A palletizing robot stands on a welded stand with four upright legs of 120 mm square tube, whose corners are rounded to 10 mm. This rail joins the tops of the two rear legs, whose facing sides are 670 mm apart; a corner plate lies on it for the last 145 mm at each end and can press down with 15 kN, 92 mm from the leg. The rail also carries a 1 kg air service unit on its outer side, by two 6.6 mm holes that lie 23 and 87 mm from one leg and 75 mm below the rail's top. It works indoors among dust and splashes, and 1,500 are needed a year.

The rail is a length of S235 rectangular tube, sawn to 670 mm, welded in and painted with the stand. Its 100 mm width matches the flat of the leg between the rounded corners, so its sawn end meets flat steel all round, with no gap for the weld to fill.

It is 120 mm high with a 6 mm wall. The corner load gives at most 15 kN x 92 mm = 1.4 kN m, and the section modulus is about 82 cm³, so the stress stays near 17 MPa.

Two M6 threads go straight through the wall for the air unit. Six millimetres give six turns, enough for 1 kg, and no nut has to be reached inside a closed tube. Welding shuts both ends, so a 6 mm hole in the underside lets the hot air out.

The model, in FreeCAD:

```python
"""Pedestal rear rail. The origin is the middle of the tube: X runs along it, Z is up, and its top lies at z = 60.
The outer side looks along -Y, and the air unit's holes are measured from the leg at x = -335."""

import FreeCAD as App
import Part
from FreeCAD import Vector

PEDESTAL_HALF, LEG, TUBE_WALL, TUBE_CORNER = 455, 120, 6, 10
TOP_RAIL = (100, 120)
AIR_SET_SCREWS, AIR_SET_DOWN = (312, 248), 75

RAIL_SPAN = 2 * (PEDESTAL_HALF - LEG)
AIR_RAIL_HOLES = [
    Part.makeCylinder(6 / 2, TUBE_WALL, Vector(-y, -TOP_RAIL[0] / 2, TOP_RAIL[1] / 2 - AIR_SET_DOWN), Vector(0, 1, 0))
    for y in AIR_SET_SCREWS
]


def vent(size):
    return Part.makeCylinder(6 / 2, TUBE_WALL, Vector(0, 0, -size[1] / 2))


def rounded_bar(width, height, length, radius):
    """A solid bar along X, centred on the origin, with its long edges rounded."""
    bar = Part.makeBox(length, width, height, Vector(-length / 2, -width / 2, -height / 2))
    return bar.makeFillet(radius, [e for e in bar.Edges if e.BoundBox.XLength > length / 2])


def box_tube(size, length, *holes):
    outside = rounded_bar(size[0], size[1], length, TUBE_CORNER)
    inside = rounded_bar(size[0] - 2 * TUBE_WALL, size[1] - 2 * TUBE_WALL, length, TUBE_CORNER - TUBE_WALL)
    tube = outside.cut(inside)
    for hole in holes:
        tube = tube.cut(hole)
    return tube


result = box_tube(TOP_RAIL, RAIL_SPAN, vent(TOP_RAIL), *AIR_RAIL_HOLES)
Part.show(result)
```
